Two of these pins let a hydraulic damper rock in the frame of a prosthetic leg, one at each side. Distances count from the damper's mid-plane. Its aluminium body ends at 15 mm and can be bored to suit, but a 9 mm passage for a moving rod runs through the middle. In the frame a lined bush, 12 mm in bore, reaches from 15.7 to 21.7 mm, with a plastic thrust washer behind it. The pin goes in from outside, through an 18 mm hole in the frame, once the damper is in place, and must come out again for repair. It carries 5.6 kN at most and turns through about 12° at each deep bend of the knee. 3,000 a year, for a leg worn in all weathers.

The pin must be hard enough to run in a lined bush and stay bright in the wet, so it is turned from stainless 420, hardened and ground to 11.97 mm.

It is 16.5 mm long. Ten millimetres sit in the damper body, as a press fit in a seat 0.03 mm smaller, and stop at 5 mm from the mid-plane, clear of the rod's passage. The other 6.5 mm reach into the bush and end 0.2 mm short of the washer.

The load acts about 3.6 mm outside the body: 5.6 kN × 3.6 mm / 158 mm³ = 128 MPa at the mouth of the seat, and an estimated 180 inside it. That leaves room for an M6 thread through the middle, by which a puller draws the pin. A slim taper, 0.3 mm over 0.8, starts it in its seat.

CAD program (CadQuery, mm):

```python
"""Pivot pin. z = 0 is its inner end, 5 mm from the damper's mid-plane, and z points outward."""

import cadquery as cq

PIVOT_D = 12
PIN_R = PIVOT_D / 2 - 0.015
PIN_L = 16.5
PIN_THREAD = 6
PIVOT_PIN = [(PIN_R - 0.3, 0), (PIN_R, 0.8), (PIN_R, PIN_L - 0.5), (PIN_R - 0.3, PIN_L)]

pin = (
    cq.Workplane("XZ")
    .polyline([(PIN_THREAD / 2, 0), *PIVOT_PIN, (PIN_THREAD / 2, PIN_L)])
    .close()
    .revolve(360, (0, 0), (0, 1))
)

result = pin
```
